- A shell that spreads a strap's pull round the left calf in a walking exoskeleton. A metal band inside it carries the motor's load.
- Datum: the knee plate's inner face, on the line from knee to ankle, 160 mm below the knee. X forward, Y toward the other leg, Z down.
- Metal band: 96 mm high, outer face 73 mm behind the line, corner radius 47, ending at Y 110.
- Screws through shell and band: M4 pairs at Z ±12, at Y 62 and Y 97.
- A 50 × 2 mm strap end runs from Y 97 round the inner rear corner to a buckle at X 0, and must not slip up or down.
- A second strap, 50 × 2 mm, runs from Y 62 round the machine-side rear corner, outside the shell, and on through the 3 mm gap between metal band and knee plate.
- Calves up to 390 mm round, many thinner; 6 mm of padding inside, 112 mm high, its middle at Z 0.
- The knee plate's edge is 36 mm behind the line. The knee's cover needs 25 mm of finger room up to a 105° bend.
- 50 a year.

At 50 a year a mould doesn't pay, so the shell is sintered in PA12, which also bends without cracking. Its wall is 3 mm and lies on the metal band, held by the strap screws through four 4.5 mm holes.

Beyond the band's end the shell runs on alone round a 50 mm corner, then forward to X 26 at Y 163. This is a springy wing: it leaves 140 mm between the pads, and the strap draws it in on a thinner calf. Three ribs on the corner have a way of 52 × 2.6 mm, which keeps the strap at its height.

On the machine's side the shell stops 48 mm behind the line, 12 short of the knee plate and clear of the cover at full bend. It stands 141 mm high behind and 111 in front. The lower edge draws in by 6 mm.

The wing's two front corners are rounded to 10 mm. The lower one stands bare 13 mm below the padding, where a square corner can chafe the calf.

CAD program (FreeCAD, mm):

```python
"""Left calf cuff."""

import math
import FreeCAD as App
import Part
from FreeCAD import Vector

CLEAR = {3: 3.4, 4: 4.5, 5: 5.5, 6: 6.6, 8: 9, 10: 11}
WEBBING = 50
WEBBING_T = 2
STRAP_SPREAD = 12
CALF_WALL = 3
CALF_BACK = -76
CALF_FAR = 163
CALF_R = 50
CALF_TIP = 26
CALF_ROWS = [(-69, 6), (-65, 2), (-61, 0)]  # the lower edge draws in: height from the strap, and by how much
CALF_EDGE, CALF_NEAR_END = [(CALF_TIP, -69, 10), (CALF_TIP, 42, 10), (-38, 42, 40), (-70, 72, 12), (-85, 72), (-85, -69)], -48  # the wing's front corners are round; the shell ends short of the knee plate, and 25 clear of the knee cover
CALF_RIBS, CALF_RIB = (108, 128, 148), (11, 92)  # the strap end from CALF_TAB_Y runs through the ribs
TUNNEL, TUNNEL_WALL = (WEBBING_T + 0.6, WEBBING + 2), 2  # a strap's way through a rib or loop
CALF_STRAP_Y = 62
CALF_TAB_Y = 97


def outline(path):
    """The closed wire through the corners (x, y, radius) of a path."""
    points = [Vector(p[0], p[1], 0) for p in path]
    corners = []
    for k, p in enumerate(points):
        r = path[k][2] if len(path[k]) > 2 else 0
        if not r:
            corners.append((p,))
            continue
        into = (p - points[k - 1]).normalize()
        onward = (points[(k + 1) % len(points)] - p).normalize()
        turn = into.getAngle(onward)
        run = r * math.tan(turn / 2)
        middle = p + (onward - into).normalize() * (r / math.cos(turn / 2) - r)
        corners.append((p - into * run, middle, p + onward * run))
    edges = []
    for k, corner in enumerate(corners):
        if len(corner) == 3:
            edges.append(Part.Arc(*corner).toShape())
        edges.append(Part.LineSegment(corner[-1], corners[(k + 1) % len(corners)][0]).toShape())
    return Part.Wire(edges)


def calf_path(inset):
    """The way around the calf, from the far tip to the near one."""
    r = CALF_R - inset
    return [
        (CALF_TIP, CALF_FAR - inset),
        (CALF_BACK + inset, CALF_FAR - inset, r),
        (CALF_BACK + inset, inset, r),
        (CALF_TIP, inset),
    ]


def band(z, inset):
    """The section of the shell at a height."""
    wire = outline(calf_path(inset) + calf_path(inset + CALF_WALL)[::-1])
    return wire.translated(Vector(0, 0, z))


def strap_loop(wide, high):
    """A rib on a face that looks along X, with a way for the strap under it."""
    top = TUNNEL[0] + TUNNEL_WALL
    end, way = high / 2, TUNNEL[1] / 2
    profile = [
        (-1, -end),
        (top - TUNNEL_WALL, -end),
        (top, -end + TUNNEL_WALL),
        (top, end - TUNNEL_WALL),
        (top - TUNNEL_WALL, end),
        (-1, end),
        (-1, way),
        (TUNNEL[0], way),
        (TUNNEL[0], -way),
        (-1, -way),
        (-1, -end),
    ]
    wire = Part.makePolygon([Vector(x, -wide / 2, z) for x, z in profile])
    return Part.Face(wire).extrude(Vector(0, wide, 0))


def make_right_calf_cuff():
    """The right cuff, with Z up; the left one is its mirror image, with Z down. It ends where the second strap passes between metal band and knee plate."""
    z_axis = Vector(0, 0, 1)
    lower = Part.makeLoft([band(z, inset) for z, inset in CALF_ROWS], True, True)
    upper = Part.Face(band(CALF_ROWS[-1][0], 0)).extrude(Vector(0, 0, 140))
    cuff = lower.fuse(upper).removeSplitter()

    edge = Part.Face(outline(CALF_EDGE)).rotated(Vector(0, 0, 0), Vector(1, 0, 0), 90)
    cuff = cuff.common(edge.translated(Vector(0, -200, 0)).extrude(Vector(0, 400, 0)))
    cuff = cuff.cut(Part.makeBox(200, CALF_R, 200, Vector(CALF_NEAR_END, -CALF_R / 2, -100)))

    rib = strap_loop(*CALF_RIB).translated(Vector(CALF_R, 0, 0))
    middle = Vector(CALF_BACK + CALF_R, CALF_FAR - CALF_R, 0)
    ribs = [rib.rotated(Vector(0, 0, 0), z_axis, angle).translated(middle) for angle in CALF_RIBS]
    cuff = cuff.multiFuse(ribs).removeSplitter()

    for y in (CALF_STRAP_Y, CALF_TAB_Y):
        for z in (-STRAP_SPREAD, STRAP_SPREAD):
            cuff = cuff.cut(Part.makeCylinder(CLEAR[4] / 2, CALF_WALL, Vector(CALF_BACK, y, z), Vector(1, 0, 0)))
    return cuff


piece = make_right_calf_cuff()

result = piece.mirror(Vector(0, 0, 0), Vector(0, 0, 1))
Part.show(result)
```
